When a fermenter's spare outlet isn't in use, this part closes it. It is clamped against a DIN 32676 DN32 face with a stock gasket between, so it needs the matching face: 50.5 mm flange, 2.85 mm rim, 20° back, groove 1.6 mm deep on a 43.5 mm circle. Behind the flange the clamp's jaws leave a 42 mm opening. The beer pushes with at most 18 kPa, and cleaner reaches 60 °C. One per tank makes 600 a year, and brewers take it off by hand for washing.

Pressure hardly loads this part: over the 32 mm opening, 18 kPa on a 3 mm disc gives about 0.7 MPa. The clamp face and even moulding decide the shape.

It is black polypropylene, injection moulded, stiff enough to keep its flange flat at washing temperature. The core half forms the sealing face and groove in one piece of steel, and the gate sits on the pip at the back, so neither a gate mark nor a parting line touches the gasket.

Behind the flange a solid plug would sink as it cooled, so the back is a shallow cup: a 3 mm floor inside a wall of about 3 mm, 9 mm high overall. The wall stiffens the disc and gives fingers something to pull. At 38 mm across it clears the jaws by 2 mm a side. The small pip in the middle of the cup takes the gate: from there the plastic spreads evenly to the rim, where a gate at the side could bow the flange, and the gate's mark stays 3 mm below the cup's edge. Edges are rounded for cleaning.

CAD program (CadQuery, mm):

```python
"""Cap."""

from math import radians, sqrt, tan
import cadquery as cq

FLANGE_R, FLANGE_RIM, FLANGE_BACK = 50.5 / 2, 2.85, 20
GROOVE_R, GROOVE_DEPTH, GROOVE_ROOT = 43.5 / 2, 1.6, 1.2
CAP_H, CAP_R, CAP_WALL, PIP_R = 9, 19, 3, 2


def slope(angle):
    return tan(radians(angle))


def flange_t(r):
    return FLANGE_RIM + (FLANGE_R - r) * slope(FLANGE_BACK)


def flanged(bore_r, neck_r, *outline):
    """A fitting with its clamp face on z = 0; the outline runs on from the back of the flange."""
    # gasket groove: 45 degree flanks and a round root
    mouth = GROOVE_DEPTH + GROOVE_ROOT * (sqrt(2) - 1)
    root = GROOVE_ROOT / sqrt(2)
    return (
        cq.Workplane("XZ")
        .moveTo(bore_r, 0)
        .lineTo(GROOVE_R - mouth, 0)
        .lineTo(GROOVE_R - root, mouth - root)
        .threePointArc((GROOVE_R, GROOVE_DEPTH), (GROOVE_R + root, mouth - root))
        .lineTo(GROOVE_R + mouth, 0)
        .lineTo(FLANGE_R, 0)
        .lineTo(FLANGE_R, FLANGE_RIM)
        .polyline([(neck_r, flange_t(neck_r)), *outline], includeCurrent=True)
        .close()
        .revolve(360, (0, 0, 0), (0, 1, 0))
    )


cap = flanged(0, CAP_R, (CAP_R - 0.3, CAP_H), (CAP_R - CAP_WALL + 0.3, CAP_H), (CAP_R - CAP_WALL, CAP_WALL),
              (PIP_R + 0.2, CAP_WALL), (PIP_R, 2 * CAP_WALL), (0, 2 * CAP_WALL))

# foot of the neck, both edges of the rim and the top of the pip
cap = (
    cap.edges("%CIRCLE")
    .filter(lambda e: e.Center().z > flange_t(CAP_R) - 0.01)
    .fillet(1)
)

result = cap
```
